An electric thruster needs a right-handed propeller that gives 30 N ahead from 0.22 N m at 4,800 rpm. It also runs astern. Three are used on each vehicle, 60 a year.

Take the face of the motor's rotor hub, 12 mm across, as datum and measure aft.

- The shaft is 4 mm. A cross pin, 1.5 mm thick and 8 long, sits at 2 mm and drives the propeller.
- A nut, 12 mm across, clamps the propeller from behind; its face comes at 14 mm.
- The pod ahead is 26 mm across. The hull's skin passes 39 mm from the shaft's axis.

The propeller must slide off aft once the nut is undone. It works in sea water with some silt, and will meet weed and the odd knock on deck. A broken blade should cost a propeller, not a shaft.

With the skin 39 mm away, a 60 mm propeller keeps about 9 mm clear. Its pitch is 46 mm: at 80 turns a second that is 3.7 m/s, well above survey speed. Four blades share the thrust, 7.5 N each.

The blades are widest, 33 mm, at 0.72 of the radius, and thin from 2.5 mm at the hub to 1.2 at the tip. Edges have a 0.45 mm radius, which prints cleanly. Both faces are curved alike, which suits running astern.

Twisted, closely set blades at 60 a year are a case for powder printing. PA12 is tough and gives way before the steel shaft. It is built with the bore upright, drilled to 4.1 mm and tumbled smooth.

The hub is 12 mm across and 14 long. A slot in its front face, 8.6 × 1.8 mm, drops over the pin. There 0.22 N m makes 37 N a side on about 3 mm², some 12.5 MPa, which the nylon bears.

The part in build123d (millimetres):

```python
"""Right propeller. z runs forward along the shaft; the datum, the rotor hub's face, lies at z = 25, and the nut's face at z = 11."""

import math
from build123d import *

PLAY = 0.3  # round printed pieces
BLADES, HUB_D, HUB_BORE, HUB_FROM, HUB_TO = 4, 12, 4.1, 11, 25
POD_PROP = (60, 46)
BLADE = [(0.3, 0.66, 2.4), (0.45, 0.92, 2.2), (0.6, 1.08, 2), (0.72, 1.1, 1.8), (0.84, 0.94, 1.6), (0.93, 0.64, 1.4), (0.99, 0.22, 1.2)]  # radius and chord as shares of the tip's radius, thickness
BLADE_EDGE_R = 0.45
PIN_D, PIN_L, PIN_Z = 1.5, 8, 23
CUT = Mode.SUBTRACT
UPRIGHT = (Align.CENTER, Align.CENTER, Align.MIN)


def rod(d, z0, z1, mode=Mode.ADD):
    with Locations((0, 0, z0)):
        Cylinder(d / 2, z1 - z0, align=UPRIGHT, mode=mode)


def block(xs, ys, zs, mode=Mode.ADD):
    with Locations((xs[0], ys[0], zs[0])):
        Box(xs[1] - xs[0], ys[1] - ys[0], zs[1] - zs[0], align=Align.MIN, mode=mode)


def about(size, middle=0):
    return middle - size / 2, middle + size / 2


def propeller(diameter, pitch, hand):
    tip, middle = diameter / 2, (HUB_FROM + HUB_TO) / 2
    with BuildPart() as blade:
        for r, chord, thickness in [(3.4, 11, 2.6), *((share * tip, wide * tip, thick) for share, wide, thick in BLADE)]:
            angle = min(math.degrees(math.atan(pitch / (2 * math.pi * r))), 52)
            end = chord / 2 - BLADE_EDGE_R
            with BuildSketch(Pos(r, 0, middle) * Rot(hand * angle, 0, 0) * Plane.YZ.location):
                with BuildLine():
                    for side in (-1, 1):
                        ThreePointArc((-end, side * BLADE_EDGE_R), (0, side * thickness / 2), (end, side * BLADE_EDGE_R))
                        ThreePointArc((side * end, -BLADE_EDGE_R), (side * chord / 2, 0), (side * end, BLADE_EDGE_R))
                make_face()
        loft()
    with BuildPart() as screw:
        rod(HUB_D, HUB_FROM, HUB_TO)
        with PolarLocations(0, BLADES):
            add(blade.part)
        rod(HUB_BORE, HUB_FROM, HUB_TO, CUT)
        block(about(PIN_L + 2 * PLAY), about(PIN_D + PLAY), (PIN_Z - PIN_D / 2 - PLAY, HUB_TO), CUT)  # slot for the drive pin
    return screw.part


result = propeller(*POD_PROP, 1)
```
